- Wanted: the piece that closes the air cylinder of a robot gripper and seats on the robot's adapter plate. 600 a year.
- Datum: centre of the joint with the body, z toward the cylinder.
- Body: 80 mm across; cylinder mouth 56.2 mm, 5.5 deep. A 2.5 mm air hole enters it at z 4. The seal lies in the body.
- Fastening points in the body: M4 threads at radius 34, 25° either side of 0, 120 and 240°; a 3 mm dowel at radius 35, 76°.
- Piston: stops on this piece at z 4; its M5 screw head is 8.5 mm across and reaches z −1.
- Adapter plate: M6 bolts at radius 35, at 60, 180 and 300°; 5 mm pins at radius 35, at 44 and 196°.
- Two air galleries, 33.5 mm out along 300° and 9 mm to each side, must be usable from the plate.
- 3 mm switch leads can pass at radius 35, behind any of the jaws at 0, 120 and 240°.
- Pressure up to 7 bar.

At 7 bar the sealed 60 mm circle pushes with 0.7 × π/4 × 60² = 1,980 N, or 330 N on each of six screws. A 5 mm flange in 6061-T6, backed by the adapter plate, is enough. It is turned from bar, then notched and drilled, and anodised.

The spigot is 56.12 mm across, a close fit in the mouth, and 4 mm high, where the piston stops. Its 1 mm lead-in also uncovers the air hole. A 12 mm pocket, 5.5 deep, clears the piston's screw head by 0.5 mm and leaves a 3.5 mm floor.

On the mounting face the M4 heads sit 0.2 mm below the surface, so the plate seats flat. The galleries end in M3 threads, plugged unless air comes through the plate. Three 10 mm notches in the rim let the leads run straight back at radius 35, and the adapter plate needs notches there too.

The part in CadQuery (millimetres):

```python
"""Rear cover."""

from math import cos, radians, sin, sqrt

import cadquery as cq

JAW_ANGLES = (0, 120, 240)
SECTOR_ANGLES = (60, 180, 300)
PORT_ANGLE = SECTOR_ANGLES[2]
EDGE = 0.4
CHAMFER = 0.5
CLEARANCE = {2.5: 2.9, 3: 3.4, 4: 4.5, 5: 5.5, 6: 6.6}
SUNK_HEAD = {4: (8.96, 2.5)}  # ISO 10642: head, key
THREAD_LEAD = 0.2
BODY_D = 80
BODY_R = BODY_D / 2
BOLT, BOLT_R = 6, 35  # the robot's adapter plate takes three ISO 4762 M6 on a 70 circle
BORE_D = 55
BORE_LEAD = 0.6
MOUTH_D = BORE_D + 2 * BORE_LEAD
PORT_Y = 9
GALLERY_X = 33.5
PLUG = 3
COVER_T = 5
NOTCH_W, NOTCH_R = 10, 36
SPIGOT_D, SPIGOT_H, SPIGOT_LEAD = MOUTH_D - 0.08, 4, 1  # the lead-in also uncovers the opening passage
HEAD_POCKET_D, HEAD_POCKET_DEPTH = 12, 5.5  # room for the piston screw
COVER_SCREW = 4
COVER_SCREW_R = 34
COVER_SCREW_SUNK = 0.2
COVER_SCREW_ANGLES = [jaw + side * 25 for jaw in JAW_ANGLES for side in (-1, 1)]
LOCATING_D, LOCATING_ANGLES = 5, (44, 196)  # 5 H7 for the adapter plate's ISO 2338 pins
DOWEL_ANGLE = 76
DOWEL_SLIP_D = 3.03


def turned(angle, x, y=0):
    """The point x, y of a frame that is turned by angle about the centre line."""
    c, s = cos(radians(angle)), sin(radians(angle))
    return x * c - y * s, x * s + y * c


def rim_slot(centre, width):
    """A round-ended slot along x that opens through the rim, with the rim's two edges broken."""
    half = width / 2
    mouth = sqrt(BODY_R**2 - half**2) - CHAMFER
    return (
        cq.Workplane("XY")
        .moveTo(centre, -half)
        .lineTo(mouth, -half)
        .lineTo(mouth + 3, -half - 3)
        .lineTo(mouth + 3, half + 3)
        .lineTo(mouth, half)
        .lineTo(centre, half)
        .threePointArc((centre - half, 0), (centre, -half))
        .close()
    )


spigot, pocket, floor = SPIGOT_D / 2, HEAD_POCKET_D / 2, SPIGOT_H - HEAD_POCKET_DEPTH
notch = rim_slot(NOTCH_R, NOTCH_W).extrude(-COVER_T)
cover = (
    cq.Workplane("XZ")
    .polyline([
        (0, -COVER_T), (BODY_R - EDGE, -COVER_T), (BODY_R, EDGE - COVER_T), (BODY_R, -EDGE), (BODY_R - EDGE, 0), (spigot, 0),
        (spigot, SPIGOT_H - SPIGOT_LEAD), (spigot - SPIGOT_LEAD, SPIGOT_H), (pocket, SPIGOT_H), (pocket, floor), (0, floor),
    ])
    .close()
    .revolve(360, (0, 0), (0, 1))
)
for angle in JAW_ANGLES:
    cover = cover.cut(notch.rotate((0, 0, 0), (0, 0, 1), angle))

front = cq.Workplane("XY")
cover = (
    cover.copyWorkplane(front)
    .pushPoints([turned(angle, BOLT_R) for angle in SECTOR_ANGLES])
    .hole(CLEARANCE[BOLT])
    .copyWorkplane(front)
    .pushPoints([turned(DOWEL_ANGLE, BOLT_R)])
    .hole(DOWEL_SLIP_D)
)

# Mounting face: sunk screws, locating holes and the two ports for hose-free feed
# Seen from the rear, y and the angles change sign
outside = cq.Workplane(cq.Plane(origin=(0, 0, -COVER_T), xDir=(1, 0, 0), normal=(0, 0, -1)))
cover = (
    cover.copyWorkplane(outside)
    .pushPoints([turned(-angle, COVER_SCREW_R) for angle in COVER_SCREW_ANGLES])
    .cskHole(CLEARANCE[COVER_SCREW], SUNK_HEAD[COVER_SCREW][0] + 2 * COVER_SCREW_SUNK, 90)
    .copyWorkplane(outside)
    .pushPoints([turned(-angle, BOLT_R) for angle in LOCATING_ANGLES])
    .cskHole(LOCATING_D, LOCATING_D + 2 * EDGE, 90)
    .copyWorkplane(outside)
    .pushPoints([turned(-PORT_ANGLE, GALLERY_X, y) for y in (-PORT_Y, PORT_Y)])
    .cskHole(PLUG, PLUG + 2 * THREAD_LEAD, 90)
)

result = cover
```
